A welded tub of 3 mm 5052 sheet, for an 80 kg wheeled robot, needs a stiff member inside each flank to carry two wheel drives and the lid. 300 a year; left and right should be the same part.

Datum: mid-length, floor underside.
- Drives at ±162, 55 up: spigot 67 mm, four M8 on an 86 mm circle at 45°, two M4 at 43 mm fore and aft. Each brings 45 N m of bending and 35 N m of torque.
- Two cross bulkheads, 7.94 thick, inner faces at ±92, with 24 mm tall tabs, 6 long, centred 45 and 205 up.
- Motor drivers: M3 at ±252, 116 and 216 up.
- Lid rests at 245.6 up; M4 from above at ±204 and ±299.
- Aerial fittings at the robot's rear need the top free from 215 to 289 behind the datum, down to 230.
- Room: floor bend ends 7 up; tub ends lie at 257 plus 0.23 per mm of height.

The lid's screws enter the top edge, and that sets the thickness: 7.94 mm leaves almost 2 mm each side of an M4 thread. 5052 welds to the tub's own alloy. The outline is flat, so it is laser-cut, then tapped.

The lower edge starts at 8 mm, just clear of the floor's bend. The ends follow the leaning tub up to ±307. A notch from 213 to 291 frees the aerials. It is repeated at the other end, so one symmetrical plate serves both flanks.

Pilot holes of 67.3 mm give the drives' spigots 0.3 mm of play. The 9 mm screw holes are drilled after welding, from a jig in these pilots. At 45 N m, bolt rows 61 mm apart pull each M8 with about 370 N. Slots 0.2 mm oversize take the bulkheads' tabs and hold the frame square for welding.

One large window between the bulkheads and one above each drive save 0.9 kg: 41,600 mm² × 7.94 mm × 2.68 g/cm³.

CAD program (CadQuery, mm):

```python
"""Side plate, drawn lying flat: x runs along the robot from mid-length, y up from the floor's underside, z inward from the face that lies on the tub's flank."""

import cadquery as cq


def pair(half, middle=0):
    return middle - half, middle + half


PITCH = {2.5: 0.45, 3: 0.5, 4: 0.7, 5: 0.8, 6: 1, 8: 1.25, 12: 1.75}  # ISO 261
CORE = {2.5: 2.05, 3: 2.5, 4: 3.3, 5: 4.2, 6: 5, 8: 6.8}
CLEAR = {2.5: 2.9, 3: 3.4, 4: 4.5, 5: 5.5, 6: 6.6, 8: 9}  # ISO 273
TAP_RUNOUT = 3  # pitches drilled past a blind thread
FOAM_FITTED = 2
PLATE = 7.94
TYRE_D = 310
AXLE_X = 162
AXLE_Z = TYRE_D / 2
FLANGE_PCD = 86
BELL_PILOT = 67
BELL_PLAY = 0.3
FLOOR_Z = 100
DECK_Z = 354
DECK_T = 3
DECK_PLATE_T = 3.42
PLATE_Z = DECK_Z - DECK_T - FOAM_FITTED
FRAME_H = PLATE_Z - DECK_PLATE_T - FLOOR_Z
SIDE_PLATE = [(222, 8), (276, 100), (307, 232), (307, FRAME_H), (291, FRAME_H), (291, 228), (213, 228), (213, FRAME_H)]  # one half, notched for the aerials
BULKHEAD_X = 92  # inner face
TAB_W = 24
TAB_PLAY = 0.2
SIDE_TABS_Z = (45, 205)
SIDE_PLATE_TAPS = [(x, 0) for x in (*pair(204), *pair(299))]
SIDE_PLATE_TAP_D, SIDE_PLATE_TAP_DEPTH = 4, 10
EAR = 6
DRIVER_LONG, DRIVER_X, DRIVER_Z = 88, 252, 166  # a motor driver, and its middle: along and up
DRIVER_TAPS = [(x, y) for x in pair(DRIVER_X) for y in pair(DRIVER_LONG / 2 + EAR, DRIVER_Z)]


def window(x, y, r=0):
    block = cq.Workplane("XY", origin=(x[0], y[0], 0)).box(x[1] - x[0], y[1] - y[0], PLATE, centered=False)
    return block.edges("|Z").fillet(r) if r else block


plate = (
    cq.Workplane("XY")
    .polyline(SIDE_PLATE + [(-x, y) for x, y in SIDE_PLATE[::-1]])
    .close()
    .extrude(PLATE)
    .edges("|Z")
    .fillet(3)
)
plate = plate.cut(window(pair(BULKHEAD_X - 14), (32, FRAME_H - 26), 16))

for x in pair(AXLE_X):
    plate = plate.cut(window(pair(42, x), (132, FRAME_H - 36), 16))
    axle = cq.Workplane("XY", origin=(x, AXLE_Z - FLOOR_Z, PLATE))
    plate = plate.copyWorkplane(axle).circle((BELL_PILOT + BELL_PLAY) / 2).cutBlind(-PLATE)
    plate = plate.copyWorkplane(axle).polarArray(FLANGE_PCD / 2, 45, 360, 4).circle(CLEAR[8] / 2).cutBlind(-PLATE)
    # each drive's two M4: they hold its inner half while the outer half is off
    plate = plate.copyWorkplane(axle).polarArray(FLANGE_PCD / 2, 0, 360, 2).circle(CLEAR[4] / 2).cutBlind(-PLATE)

for x in pair(BULKHEAD_X + PLATE / 2):
    for y in SIDE_TABS_Z:
        plate = plate.cut(window(pair((PLATE + TAB_PLAY) / 2, x), pair((TAB_W + TAB_PLAY) / 2, y)))

top_edge = cq.Workplane("XZ", origin=(0, FRAME_H, PLATE / 2))
for d, depth in (
    (SIDE_PLATE_TAP_D, SIDE_PLATE_TAP_DEPTH),
    (CORE[SIDE_PLATE_TAP_D], SIDE_PLATE_TAP_DEPTH + TAP_RUNOUT * PITCH[SIDE_PLATE_TAP_D]),
):
    plate = plate.cut(top_edge.pushPoints(SIDE_PLATE_TAPS).circle(d / 2).extrude(depth))

plate = plate.cut(cq.Workplane("XY").pushPoints(DRIVER_TAPS).circle(3 / 2).extrude(PLATE))

result = plate
```
